Design the round pane on the front of an outdoor car charger. Drivers read the charging state through it as coloured light, from up to 5 m away.

- With the light off, it should look dark and hide what lies behind.
- It sits in a recess in the cover, 52.3 mm across at the ledge and widening outward by 1° a side. The ledge's opening is 43.1 mm across.
- A sticky foam ring lies on the ledge, 1 mm thick, 44 mm inside and 51.6 mm outside. The pane must bond to it all round and keep out rain (IP55).
- The cover's skin is 6.5 mm above the ledge at the centre. Across the width it is an arc of 144 mm radius; along the height it falls by less than 0.5 mm. The pane continues this surface.
- A lit diffuser, 41 mm across, ends level with the ledge.
- Sun, −30 to +55 °C; 20,000 a year.

The light has to pass evenly, and the edge has to seal on foam. So the part is a thin curved pane with a deeper rim.

It is injection moulded in smoked polycarbonate, which looks dark until the LEDs shine through. The grade must be UV-stabilised, as plain polycarbonate yellows and turns brittle in the sun. The mould is polished for a clear view.

The outer face follows the cover's skin. A solid disc would then be 5.5 mm thick in the middle and 3.1 mm at its left and right edges, so it would dim the light unevenly and could sink as it cools. I hollow the back to leave 2.5 mm inside the rim.

The rim is 3 mm wide, from 46 to 52 mm across. It meets the foam over a width of 2.8 mm and lies outside the 43.1 mm opening, so it casts no ring in the light.

At 52 mm the pane has about 0.2 mm of play all round at its foot. Its side has 1° of draft. The gate is on the lower edge, away from the face that bonds.

The model, in build123d:

```python
"""Window. z = 0 is the rim's foot on the foam, 1 mm above the ledge; z points out of the cover and y up."""

from functools import cache
from math import radians, tan
from build123d import *

WIDTH, HEIGHT, STRAIGHT, FULLNESS = 180, 360, 140, 0.75
WALL = 3
DRAFT = 1.5
FINE_DRAFT = 0.6
CROWN = {0: 46, 62: 45, 124: 39.5, 155: 32.5, 186: 20}  # depth of the dome along the height
SKIRT, EDGE_R = 12, 9
WINDOW_D = 52
WINDOW_Y = 5
WINDOW_WALL = 2.5
SEAT_Z = 39.5
TAPE = 1


def lean(height, draft=DRAFT):
    return abs(height) * tan(radians(draft))


def outline(inset):
    """The cover's outline, seen from the front."""
    a, b, s = WIDTH / 2 - inset, (HEIGHT - STRAIGHT) / 2 - inset, STRAIGHT / 2
    with BuildSketch() as sketch:
        with BuildLine():
            Bezier((a, s), (a, s + FULLNESS * b), (FULLNESS * a, s + b), (0, s + b))
            mirror(about=Plane.XZ)
            Line((a, -s), (a, s))
            mirror(about=Plane.YZ)
        make_face()
    return sketch.face()


def slab(shape, inset, z0, z1, draft=DRAFT):
    """A shape from z0 to z1, narrowing by its draft."""
    ends = [Pos(0, 0, z0) * shape(inset), Pos(0, 0, z1) * shape(inset + lean(z1 - z0, draft))]
    return Solid.make_loft([end.outer_wire() for end in ends], ruled=True)


def boss(d, bore, tip, root, draft=FINE_DRAFT):
    """A round post, solid if its bore is 0. It widens from tip to root by its draft, or narrows if the draft is negative."""
    more = lean(root - tip, draft)
    with BuildPart() as post:
        with BuildSketch(Plane.XZ):
            Polygon((bore / 2, tip), (d / 2, tip), (d / 2 + more, root), (bore and bore / 2 - more, root), align=None)
        revolve()
    return post.part


@cache
def dome(under):
    """The cover's body, a given depth under its skin."""
    reach, rows = WIDTH / 2 + WALL, sorted({(s * y, z) for y, z in CROWN.items() for s in (-1, 1)})
    with BuildPart() as body:
        for y, z in rows:
            eave = SKIRT - under * (1 + (z - SKIRT) / 115)
            with BuildSketch(Plane.XZ.offset(y)):
                with BuildLine():
                    ThreePointArc((-reach, eave), (0, z - under), (reach, eave))
                    Polyline((-reach, eave), (-reach, -WALL), (reach, -WALL), (reach, eave))
                make_face()
        loft()
        add(slab(outline, under, 0, 60, 2), mode=Mode.INTERSECT)
        fillet([e for e in body.edges() if e.bounding_box().min.Z > WALL], EDGE_R - under)
    return body.part


seat = Pos(0, -WINDOW_Y, -SEAT_Z - TAPE)
with BuildPart() as window:
    add(boss(WINDOW_D, 0, 0, 8, -1))
    add(seat * dome(0), mode=Mode.INTERSECT)
    add(boss(WINDOW_D - 2 * WALL, 0, 0, 8, -1) & seat * dome(WINDOW_WALL), mode=Mode.SUBTRACT)

result = window.part
```
